- Two of these span a pallet gripper from side to side and carry its swinging jaws.
- Datum: the beam's middle.
- At each end a jaw bearing block bolts on, its joint face 370 mm out. Its four M8 screws stand 40 apart across and 76 in height.
- Two beams of 60 x 100 mm section butt against one side, centred 105 mm either side of the middle. Their ends have M8 threads in the same 40 x 76 pattern, and the screws come through from the opposite side.
- A flat plate lies across the tops, so all beams must be level there.
- Load: up to 600 N at each jaw axis, 400 mm out.
- It hangs on a robot's tool flange, so weight counts.
- 600 a year.

Screw room, not bending, sizes this beam. 600 N at the jaw loads it with about 165 N m at the outermost screw holes, which is only 3 MPa.

What it needs is metal for four M8 threads in each end. A hollow 6063 extrusion of 60 x 100 mm gives that: 5 mm side walls, with solid corners where the 40 x 76 pattern falls. The 100 mm height matches the beams that butt against it, so all tops are level.

At 600 a year the profile saves all milling. Each beam is sawn to 740 mm, then drilled and tapped in a jig: four M8 threads, 24 deep, in each end, and eight 9 mm holes through the 60 mm width for the screws into the other beams.

The part in FreeCAD (millimetres):

```python
"""Cross beam."""

import math
import FreeCAD as App
import Part
from FreeCAD import Vector

PITCH = {3: 0.5, 4: 0.7, 5: 0.8, 6: 1, 8: 1.25, 10: 1.5, 12: 1.75, 16: 2, 20: 2.5}
CLEARANCE = {3: 3.4, 4: 4.5, 5: 5.5, 6: 6.6, 8: 9, 10: 11, 12: 13.5, 16: 17.5, 20: 22}  # ISO 273
DRILL_POINT = 118


def tan(degrees):
    return math.tan(math.radians(degrees))


def corners(x, y):
    return tuple((i * x, j * y) for i in (1, -1) for j in (1, -1))


def tapped(at, way, m, thread):
    """A tapped hole with its drill point, from its mouth along a direction."""
    d = round(m - PITCH[m] + 0.01, 1)
    depth = thread + 3 * PITCH[m]
    return Part.makeCylinder(m / 2, thread, at, way).multiFuse([
        Part.makeCylinder(d / 2, depth, at, way),
        Part.makeCone(d / 2, 0, d / 2 / tan(DRILL_POINT / 2), at + way * depth, way),
    ]).removeSplitter()


def cleared(y, z, m, width):
    """A clearance hole along X, through the whole width."""
    hole = Part.makeCylinder(CLEARANCE[m] / 2, width + 2)
    # A third of a turn about the diagonal takes Z to X and X to Y
    hole.Placement = App.Placement(Vector(-width / 2 - 1, y, z), App.Rotation(Vector(1, 1, 1), 120))
    return hole


BEAM_W, BEAM_H, BEAM_PORTS = 60, 100, corners(20, 38)
CROSS_BEAM_L = 740
LONG_BEAM_Y = 105


def quartered(points):
    """A whole outline from its first quarter."""
    half = [*points, *((-x, y) for x, y in points[::-1])]
    return [*half, *((-x, -y) for x, y in half)]


BEAM_OUTSIDE = quartered([(BEAM_W / 2, BEAM_H / 2 - 2), (BEAM_W / 2 - 2, BEAM_H / 2)])
BEAM_INSIDE = quartered([(BEAM_W / 2 - 5, 25), (BEAM_W / 2 - 8, 29), (14, 29), (10, 33), (10, 36), (8, 38)])


def prism(outline, length):
    points = [Vector(x, y, -length / 2) for x, y in outline]
    return Part.Face(Part.makePolygon([*points, points[0]])).extrude(Vector(0, 0, length))


def beam(length, cuts):
    """The gripper's extrusion, along Z, with its top toward +Y."""
    piece = prism(BEAM_OUTSIDE, length).cut(prism(BEAM_INSIDE, length))
    return piece.cut(cuts)


def beam_ends(length):
    return [tapped(Vector(x, y, end * length / 2), Vector(0, 0, -end), 8, 24) for end in (-1, 1) for x, y in BEAM_PORTS]


CROSS_BEAM_CUTS = [*beam_ends(CROSS_BEAM_L), *(cleared(v, s * LONG_BEAM_Y + u, 8, BEAM_W) for u, v in BEAM_PORTS for s in (1, -1))]

result = beam(CROSS_BEAM_L, CROSS_BEAM_CUTS)
Part.show(result)
```
